- Closes the left end of a router's bridge and carries the motor that turns its ball screw.
- Datum: the middle of the bridge's front edge; sizes run back and up.
- Bridge end: M12 threads at 20 and 60 back, 60 above and below; M4 at 26 back, 34 above and below; 6 mm dowels at 67 back, 34 above and below, standing 10 out.
- The upright behind has M4 threads at 86 back, 34 above and below. Its recess ends at 92 back and 80 below, with an 11 mm inner corner.
- Screw axis: 21 ahead, at mid-height. Motor NEMA 23: pilot 38.1, holes on a 47.14 square, 1.7 kg, 3 N m. A 25 mm coupler starts 9 from the motor's face.
- The screw's thrust is taken at its other end.
- 200 a year.

With no thrust to carry, this plate is about position: the motor must stand true to the screw. It is milled from 15 mm 6061-T6, with the pilot bored right through at 38.1. The coupler's first 6 mm turn inside that bore, so the motor needs no spacer.

The dowels set the place. One enters a 6.03 mm hole, the other a slot that points at it, so a small error in their spacing cannot jam the plate. Both are 11 deep for the 10 mm that stands out. The bolt holes only clamp.

The 15 mm thickness also gives the motor's M5 threads ample length. The edges stop 0.5 mm short of the upright's recess, and the lower rear corner has a 12 mm radius to clear its 11 mm one. The front reaches 52 ahead, around the motor's flange.

The part in CadQuery (millimetres):

```python
"""Motor end plate. The motor's face lies at x = 0, the bridge's end at x = 15; y runs back and z up from the datum."""

import math
import cadquery as cq

SIDES = (-1, 1)
CLEARANCE = {3: 3.4, 4: 4.5, 5: 5.5, 6: 6.6, 8: 9, 10: 11, 12: 13.5}
DOWEL_FIT, DOWEL_FLOAT, DOWEL_SEAT = 6.03, 2, 11  # this plate slips onto the bridge's dowels with a hole and a slot
LEAD_IN = 0.5
NEMA = {23: (56.4, 47.14, 5.1, 38.1, 8, 21, 5, 10, 4.8), 34: (86, 69.6, 6.5, 73, 14, 37, 9, 20, 7)}
MOTOR_HOLES = {n: [(a * s[1] / 2, b * s[1] / 2) for a in SIDES for b in SIDES] for n, s in NEMA.items()}
CUTTER_R = 11
BRIDGE_H = 160
END_T, END_FRONT, END_REAR, END_R, END_PLAY = 15, -52, 92, 30, 0.5
BRIDGE_BOLTS = [(y, z) for y in (20, 60) for z in (-60, 60)]
WEB_Z = 34
END_SCREWS = [(y, z) for y in (26, 86) for z in (-WEB_Z, WEB_Z)]
END_DOWELS = [(67, z) for z in (-WEB_Z, WEB_Z)]
X_SCREW_Y = -21


def drill(points, d):
    """Holes through the plate, to be cut from it."""
    return cq.Workplane("YZ").pushPoints(points).circle(d / 2).extrude(END_T)


def ream(point, point_angle=140, d=DOWEL_FIT, depth=DOWEL_SEAT):
    """Blind dowel hole, with the drill's point."""
    tip = d / 2 / math.tan(math.radians(point_angle / 2))
    return (
        cq.Workplane("XY", origin=(END_T, *point))
        .polyline([(0, 0), (0, d / 2), (-depth, d / 2), (-depth - tip, 0)])
        .close()
        .revolve(360, (0, 0), (1, 0))
    )


def slot(point, length, width, depth):
    """A slot with round ends, along z."""
    return cq.Workplane("YZ", origin=(END_T, *point)).slot2D(length, width, 90).extrude(-depth)


def bridge_end_plate():
    """It stands on the bridge's dowels, clear of the walls of the upright's rebate."""
    top, rear = BRIDGE_H / 2 - END_PLAY, END_REAR - END_PLAY
    first, second = END_DOWELS
    y = first[0]
    return (
        cq.Workplane("YZ")
        .polyline([(END_FRONT, -top), (rear, -top), (rear, top), (END_FRONT, top)])
        .close()
        .extrude(END_T)
        .edges("|X").edges("<Y").fillet(END_R)
        .edges("|X").edges(">Y").edges("<Z").fillet(CUTTER_R + 1)
        .cut(ream(first))
        .cut(slot(second, DOWEL_FIT + DOWEL_FLOAT, DOWEL_FIT, DOWEL_SEAT))
        # lead-in of the dowel hole and the slot
        .faces(">X")
        .edges(cq.selectors.BoxSelector((END_T - 1, y - 8, -WEB_Z - 8), (END_T + 1, y + 8, WEB_Z + 8)))
        .chamfer(LEAD_IN)
        .cut(drill(BRIDGE_BOLTS, CLEARANCE[12]))
        .cut(drill(END_SCREWS, CLEARANCE[4]))
    )


def make_motor_end_plate():
    return (
        bridge_end_plate()
        .cut(drill([(X_SCREW_Y, 0)], NEMA[23][3]))  # NEMA 23 pilot, H7
        .faces("<X")
        .edges(cq.selectors.NearestToPointSelector((0, X_SCREW_Y, 0)))
        .chamfer(LEAD_IN)
        .cut(drill([(X_SCREW_Y + y, z) for y, z in MOTOR_HOLES[23]], 5))
    )


result = make_motor_end_plate()
```
